A release screw leaves an oil tank through its front wall. This part guides and seals the screw's stem there, and pulls the wall against the valve block behind it.

- Datum: the outer face of a copper washer, 16.2 × 24 × 1.5 mm, lying on the wall. The wall is 3 mm thick with an 18 mm hole.
- Block: its face is 4.5 mm in from the datum, with an M16x1.5 thread 9 mm deep.
- Stem: 9.94 mm, with a 7x1.8 O-ring in a groove 3.0 to 5.5 mm in from the datum when closed. It turns, and moves out 1.5 mm to open.
- The screw's 12 mm shoulder, where its M12x1.5 thread begins, is 13.5 mm in when closed. It must be stopped after those 1.5 mm, so that the screw cannot come out.
- A knob's face stands 6 mm out.
- Tank oil without pressure; 2,000 a year.

There is no pressure here and a lot of turning, so free-cutting steel is the right stock: hexagon bar, 23.8 mm across flats, which bears on nearly the whole copper washer. The head is 5 mm thick and leaves 1 mm to the knob.

The threaded part is 12 mm long. It passes washer and wall and takes 7.5 mm of the block's thread. Its end then stands exactly 1.5 mm from the screw's shoulder and is the stop.

The bore is reamed to 10 mm for the O-ring. Each end has a 20 degree cone, 2 mm long outside and 1.2 mm inside, to lead the ring in without cutting it. Between the cones 13.8 mm stays straight, and the ring never leaves that length as the stem moves.

The inner cone is the shorter one for the sake of the stop. At 2 mm it would open to 11.5 mm, so the 12 mm shoulder would meet a rim only about 0.27 mm wide, and as a thread begins there, only its crest would do so, about a third of the way round. The user would feel that stop, but it would not stand being forced. At 1.2 mm the cone opens to 10.9 mm, which still clears the ring's 10.7 mm on the stem, and the rim is 0.56 mm wide and is met over half of the way round. The contact is then 6.9 mm² instead of 2.3 mm². A hard turn of the knob by hand, 2 N·m, presses the shoulder outward with about 1.2 kN at a friction of 0.12. That is 170 MPa on the rim instead of 520 MPa, and drawn bar of this steel yields at about 375 MPa, so the stop holds against the hand. The finished gland is tumbled and blackened.

The part in CadQuery (millimetres):

```python
"""Gland."""

from math import radians, sqrt, tan
import cadquery as cq

release_stem = 10
gland_thread, gland_l, gland_head, gland_af = 16, 12, 5, 23.812

thread_d = gland_thread
length = gland_l
af = gland_af
bore = release_stem

# The cones that lead a seal from the mouths into the bore; the inner one is short, to leave a rim that stops the screw
lead_l, inner_lead_l, lead_angle = 2, 1.2, 20
mouth_r = bore / 2 + lead_l * tan(radians(lead_angle))
inner_mouth_r = bore / 2 + inner_lead_l * tan(radians(lead_angle))

head = cq.Workplane("XY").polygon(6, 2 * af / sqrt(3)).extrude(gland_head)

thread = (
    cq.Workplane("XY")
    .circle(thread_d / 2)
    .extrude(-length)
    .faces("<Z")
    .edges()
    .chamfer(1)
)

bored = (
    cq.Workplane("XZ")
    .polyline([
        (0, -length),
        (inner_mouth_r, -length),
        (bore / 2, -length + inner_lead_l),
        (bore / 2, gland_head - lead_l),
        (mouth_r, gland_head),
        (0, gland_head),
    ])
    .close()
    .revolve(360, (0, 0, 0), (0, 1, 0))
)

result = head.union(thread).cut(bored)
```
